The undriven side of a camera cradle tilts on this part, which is fixed in a hollow yoke leg. Measured inward from the leg's outer face, the leg is 30 mm thick and holds a plug, from 2 to 28 mm, with a 12 mm bore and two M3 threads, 10 mm either side of the axis; the cradle's side plate begins at 39 mm and ends at 47 mm, with a 10 x 22 x 6 mm bearing at 39 to 45 mm. The part must go in from outside with the cradle already in place, and must not push on the bearing sideways, since the driven side locates the cradle. Its share of the load is 65 N, in rain and at slow, reversing tilt. One goes into each camera carrier, 12 a year.

Going in from outside means that every diameter must step down inward: a 28 mm flange, an 11.96 mm pin for the plug's bore, and a 9.98 mm journal for the bearing.

The shoulder ends at 38 mm, 1 mm short of the bearing, so differences in yoke width don't load it sideways. The journal runs on to 46 mm, past the bearing but still inside the side plate, clear of the camera. It slides into the bearing and is set there with removable retaining compound.

Bending is slight. The bearing's middle is 14 mm from the plug, so 65 N makes 910 N mm and about 5 MPa in the pin. The bearing's bore sets the size, not strength.

The flange is 3 mm thick and takes two M3 screws. Stainless 303 turns well and needs no coating on the fits; the flange is drilled in a jig.

The part in build123d (millimetres):

```python
"""Idler trunnion."""

from build123d import *

CLEARANCE = {3: 3.4, 4: 4.5, 6: 6.6}
LEAD_IN = 0.5
SLIP = 0.04
BEARING_BORE = 10
JOURNAL_PLAY = 0.02
JOURNAL = BEARING_BORE - JOURNAL_PLAY
IDLER_PLAY = 1
TUBE = 30
LEG_AT = 172
TRUNNION_D = 12
TRUNNION_FLANGE = (28, 3)
TRUNNION_SCREWS = 20
SIDE_T = 8
LEFT_SIDE_AT = -148
UP = (0, 0, 1)
BOTH = (1, -1)
CENTRED_UP, CENTRED_DOWN = (Align.CENTER, Align.CENTER, Align.MIN), (Align.CENTER, Align.CENTER, Align.MAX)


def facing(way, *points):
    """Places at the points, with their z axis along way."""
    return [Plane(origin=p, z_dir=way).location for p in points]


def level(z, points, way=UP):
    return facing(way, *[(x, y, z) for x, y in points])


def rod(d, z0, z1, mode=Mode.ADD):
    with Locations((0, 0, min(z0, z1))):
        Cylinder(d / 2, abs(z1 - z0), align=CENTRED_UP, mode=mode)


def bore(places, d, depth, lead_in=0):
    with Locations(*places):
        Cylinder(d / 2, depth, align=CENTRED_DOWN, mode=Mode.SUBTRACT)
        if lead_in:
            Cone(d / 2, d / 2 + lead_in, lead_in, align=CENTRED_DOWN, mode=Mode.SUBTRACT)


def rims(part, *circles):
    """The round edges (diameter, z) about the z axis."""
    return [e for e in part.edges().filter_by(GeomType.CIRCLE) for d, z in circles if abs(2 * e.radius - d) < 1e-3 and (e.arc_center - Vector(0, 0, z)).length < 1e-3]


def trunnion(pin, side_at, play):
    """Its flange lies on the leg's outside; the journal carries the cradle's bearing."""
    shoulder = LEG_AT + TUBE / 2 - abs(side_at) - play
    rod(TRUNNION_FLANGE[0], -TRUNNION_FLANGE[1], 0)
    rod(TRUNNION_D - SLIP, 0, shoulder)
    rod(JOURNAL, shoulder, shoulder + SIDE_T)
    chamfer(rims(pin, (JOURNAL, shoulder + SIDE_T), (TRUNNION_FLANGE[0], -TRUNNION_FLANGE[1])), LEAD_IN)
    bore(level(0, [(s * TRUNNION_SCREWS / 2, 0) for s in BOTH]), CLEARANCE[3], TRUNNION_FLANGE[1])
    return shoulder


with BuildPart() as pin:
    trunnion(pin, LEFT_SIDE_AT, IDLER_PLAY)

result = pin.part
```
